The floating handle of a pool cleaner's lifting cord has to store the length that a shallow pool doesn't need. This part does so, and closes the handle's float.

- The handle ends in a hollow half ball, 44 mm outside and 40 mm inside. At its seam it has a rebate of 42.2 mm diameter, 1.3 mm deep. The two must form a sealed ball.
- Store up to 1.8 m of 4 mm cord.
- The cord must stay at the length chosen, without a knot.
- When the robot is lifted, the cord may pull sideways with 160 N anywhere on the wound length, up to 40 mm from the seam.
- It must float, and survive sun and chlorine.
- Volume: 30,000 a year.

The ball's second half becomes one cheek of the spool. From it a barrel, 24 mm across, runs out to a disc of 56 mm, 40 mm from the seam. Between ball and disc, three layers of 5, 6 and 7 turns hold 0.44 + 0.68 + 0.97 = 2.1 m and still end 4 mm inside the disc's edge.

A slit in the disc is 3.4 mm wide and nips the 4 mm cord at the chosen length. It only keeps the turns from loosening: the 160 N must be held by the turns' friction and, when few are left, by the cord's inner end.

Unless that end is fastened, the cord can run off the spool and drop the robot. So the barrel has a 5 mm hole through its wall, centred 4 mm from the disc and in line with a jaw's draw. It lies opposite the slit, where the disc is whole and stiffens the wall. The cord's end goes through it and is knotted once, inside the bore; the length is still set without a knot. The knot is about 10 mm wide and can't pass. Where the cord bends round the hole's edge, 160 N on 4 × 2 mm is 20 MPa, and polypropylene yields at about 30. A straight pull also bends the wall round the knot, which is to be tested with a real one.

With the pull at the disc, the barrel bends with 160 × 21.6 = 3,460 Nmm where it meets the ball. Its section of 24 over 20 mm gives 4.9 MPa. At the weld, 6,400 / 1,290 is 5.0 MPa, to be tested on real welds.

The barrel is bored from the outer end to keep its wall near 2 mm, but the bore stops at the ball, which stays sealed. Polypropylene floats, bears the pool's chlorine and welds to the handle. Plain grades turn brittle in the sun, so it must be a UV-stabilised one; the model doesn't name a grade yet. It is injection moulded, with two jaws that form the barrel.

The model, in build123d:

```python
"""Spool."""

from math import atan2, cos, radians, tan
from build123d import *

RIB_DRAFT = 0.6
WELD_LIP_W = 1
WELD_LIP_H = 1.2
FLOAT_WALL = 2
HANDLE_BALL_D = 44
SPOOL_D, SPOOL_BARREL_D, SPOOL_L = 56, 24, 40
CORD_HOLE_D, CORD_HOLE_UP = 5, 4  # its centre's distance from the disc


def outline(points, inset=0.0, radius=0.0):
    """A closed outline through (x, y) or (x, y, corner radius), moved inward by inset."""
    area = sum(a[0] * b[1] - a[1] * b[0] for a, b in zip(points, points[1:] + points[:1]))
    points = points if area > 0 else points[::-1]
    corners = []
    for before, here, after in zip(points[-1:] + points[:-1], points, points[1:] + points[:1]):
        p = Vector(*here[:2])
        a, b = (p - Vector(*before[:2])).normalized(), (Vector(*after[:2]) - p).normalized()
        turn, halving = atan2(a.cross(b).Z, a.dot(b)), Vector(-a.Y - b.Y, a.X + b.X).normalized()
        p, r, hand = p + halving * (inset / cos(turn / 2)), here[2] if len(here) > 2 else radius, 1 if turn > 0 else -1
        r = r and max(r - hand * inset, 0.3)
        run = r * tan(abs(turn) / 2)
        corners.append((p - a * run, p + halving * hand * r * (1 / cos(turn / 2) - 1), p + b * run) if r else (p,))
    edges = []
    for here, after in zip(corners, corners[1:] + corners[:1]):
        edges += [Edge.make_three_point_arc(*here)] if len(here) > 1 else []
        edges.append(Edge.make_line(here[-1], after[0]))
    return Wire(edges)


def prism(points, z0, z1, inset=0.0, radius=0.0, plane=Plane.XY):
    return Solid.extrude(plane * (Pos(0, 0, z0) * Face(outline(points, inset, radius))), plane.z_dir * (z1 - z0))


def turned(points, axis=Axis.Z):
    """A revolve of an (r, z) outline."""
    return Solid.revolve(Plane.XZ * Face(outline(points)), 360, axis)


def peg(x, y, d, z0, z1, draft=RIB_DRAFT, plane=Plane.XY):
    """A round boss or hole, d across at z0, that narrows toward z1."""
    at = Plane(plane.from_local_coords((x, y, z0)), x_dir=plane.x_dir, z_dir=plane.z_dir * (1 if z1 > z0 else -1))
    length = abs(z1 - z0)
    return Solid.make_cone(d / 2, d / 2 - length * tan(radians(draft)), length, at) if draft else Solid.make_cylinder(d / 2, length, at)


def bore(x, y, d, z0, z1, plane=Plane.XY):
    return peg(x, y, d, z0, z1, 0, plane)


def ball(r, at=(0, 0, 0), pole=(0, 0, 1)):
    return Solid.make_sphere(r, Plane(at, z_dir=pole))


def weld_lip(r, way=1):
    """A tongue round a bore of radius r, which centres two halves for welding."""
    return turned([(r, 0), (r + WELD_LIP_W, 0), (r + WELD_LIP_W - 0.1, way * WELD_LIP_H), (r + 0.1, way * WELD_LIP_H)])


def beyond(point, normal, inset=0.0):
    """All that lies outside a plane, which is moved inward by inset."""
    return prism(rect(-900, 900, -900, 900), -inset, 900, plane=Plane(point, z_dir=normal))


def rect(x0, x1, y0, y1):
    return [(x0, y0), (x1, y0), (x1, y1), (x0, y1)]


CUT = Mode.SUBTRACT


def hollow_half(d, way=1):
    upper = beyond((0, 0, 0), (0, 0, way))
    return ball(d / 2, pole=(0, 0, 1)) & upper, ball(d / 2 - FLOAT_WALL, pole=(0, 0, 1)) & upper


def spool_slit():
    """It nips the cord at the length that the pool needs."""
    return prism(rect(SPOOL_BARREL_D / 2 + 3, SPOOL_D / 2 + 2, -1.7, 1.7), -SPOOL_L - 3, -SPOOL_L + 1)


outer, room = hollow_half(HANDLE_BALL_D, -1)
with BuildPart() as spool:
    add(outer)
    add(bore(0, 0, SPOOL_BARREL_D, -12, -SPOOL_L))
    add(turned([(0, -SPOOL_L + 0.3), (SPOOL_D / 2, -SPOOL_L), (SPOOL_D / 2, -SPOOL_L - 2.2), (0, -SPOOL_L - 2.2)]))
    add(room, mode=CUT)
    add(peg(0, 0, SPOOL_BARREL_D - 4, -SPOOL_L - 3, -12) - ball(HANDLE_BALL_D / 2), mode=CUT)
    add(weld_lip(HANDLE_BALL_D / 2 - FLOAT_WALL))
    add(spool_slit(), mode=CUT)
    # The cord's end is knotted behind this hole, opposite the slit
    add(peg(0, CORD_HOLE_UP - SPOOL_L, CORD_HOLE_D, -SPOOL_BARREL_D / 2 - 1, 4 - SPOOL_BARREL_D / 2, plane=Plane.YZ), mode=CUT)

result = spool.part
```
